- Holds a glass code disc on a motor shaft and lets a fitter set its angle and its axial place, then lock both.
- Datum: the shaft's last shoulder, mm rearward. Shaft stub: diameter 7.99, ending at 16.7.
- Disc: bore 14, outside 34, thickness 1, front face at 6.6. It is bonded after centring under a microscope, which needs about 0.1 all round. Its lines are 0.035 apart.
- Glass mask, 5 square, centred 14 from the axis: front face at 7.7. The disc must run 0.12 before it, and the fitter sets this gap.
- Circuit board: hole 15, from 9.7 to 11.3. Locking must be done from behind it.
- Cover: inner face at 20.3.
- Bearing housing: hole 17, ending at 1.7. A bearing with rubber seals stands before it; brake dust that gets past them comes through the hole. Brake dust should be kept from the disc.
- Speed 5,000 rpm, no load but the disc. 20,000 a year.

Lines 0.035 mm apart leave no room for wobble, so the 8 mm bore, the neck and the disc's seat are turned in one chucking from the rear end. 6061 cuts cleanly and takes threads.

The disc lies against a flange 19 mm in diameter and 1.4 mm thick, which gives the bond a ring 2.5 mm wide. The neck is 13.8 mm, 0.2 mm under the disc's bore, so the tracks can be centred on the bore before the adhesive sets.

The neck runs on through the board with 0.6 mm to spare and ends 2.6 mm before the cover. Behind the board two M3 set screws, 120° apart, lock it; the 2.9 mm wall gives nearly all of their 3 mm a thread.

In front, a 16.4 mm nose reaches 1 mm into the housing's hole. The 0.3 mm ring gap doesn't rub, but it stops only coarse grains and merely slows fine dust; the bearing's rubber seals have to stop that. The hub starts 0.7 mm behind the shoulder, which is its room for setting the disc.

The part in build123d (millimetres):

```python
"""Encoder hub.

Z runs rearward from z = 0 at the hub's front end, 0.7 mm behind the shaft's last shoulder.
Names that end in _AT are distances behind the motor's mounting face; the shoulder is at 93.3 there.
"""

import math
from build123d import *

M3 = 3
LEAD_IN = 0.4
FRAME_AT, FRAME_L = 7.5, 45
HOUSING_AT = FRAME_AT + FRAME_L
HOUSING_L = 41
HOUSING_END_AT = HOUSING_AT + HOUSING_L
STUB_D = 8
BASE_H = 9.5
BOARD_AT = HOUSING_END_AT + BASE_H
RECEIVER_T = 1.6
MASK_T = 0.4
MASK_GAP = 0.12
CODE_DISC_T = 1
CODE_BORE_D = 14
CODE_PLAY = 0.2
CODE_DISC_AT = BOARD_AT - RECEIVER_T - MASK_T - MASK_GAP - CODE_DISC_T
NOSE_AT, NOSE_D, SEAT_D, SEAT_T, HUB_END_AT = 94, 16.4, 19, 1.4, 111  # encoder hub
HUB_NECK_D = CODE_BORE_D - CODE_PLAY
HUB_SCREW_AT = 107.7
HUB_SCREW_A = (210, 330)


def polar(r, a):
    return r * math.cos(math.radians(a)), r * math.sin(math.radians(a))


def corners(sketch, points):
    return [v for v in sketch.vertices() if any(math.dist((v.X, v.Y), p[:2]) < 1e-4 for p in points)]


def section(*points):
    """A half section (radius, z) to revolve; a third number rounds that corner."""
    with BuildSketch(Plane.XZ) as sketch:
        Polygon(*[p[:2] for p in points], align=None)
        for radius in sorted({p[2] for p in points if len(p) > 2}):
            fillet(corners(sketch, [p for p in points if p[2:] == (radius,)]), radius)
    return sketch.sketch


def encoder_hub_cut():
    """Outside and bore, both from the set screws' end."""
    seat, end = CODE_DISC_AT - NOSE_AT, HUB_END_AT - NOSE_AT
    neck, nose, bore = HUB_NECK_D / 2, NOSE_D / 2, STUB_D / 2
    return ([(neck - LEAD_IN, end), (neck, end - LEAD_IN), (neck, seat), (SEAT_D / 2, seat), (SEAT_D / 2, seat - SEAT_T), (nose, seat - SEAT_T), (nose, LEAD_IN), (nose - LEAD_IN, 0)],
            [(bore + LEAD_IN, end), (bore, end - LEAD_IN), (bore, LEAD_IN), (bore + LEAD_IN, 0)])


def hub_screw_plane(a, r):
    """Across a set screw, r from the axis; Z points outward."""
    return Plane((*polar(r, a), HUB_SCREW_AT - NOSE_AT), x_dir=(0, 0, 1), z_dir=(*polar(1, a), 0))


outer, inner = encoder_hub_cut()
with BuildPart() as hub:
    revolve(section(*outer, *inner[::-1]), Axis.Z)
    with Locations(*[hub_screw_plane(a, HUB_NECK_D / 2) for a in HUB_SCREW_A]):
        Hole(M3 / 2, HUB_NECK_D / 2 - 2)

result = hub.part
```
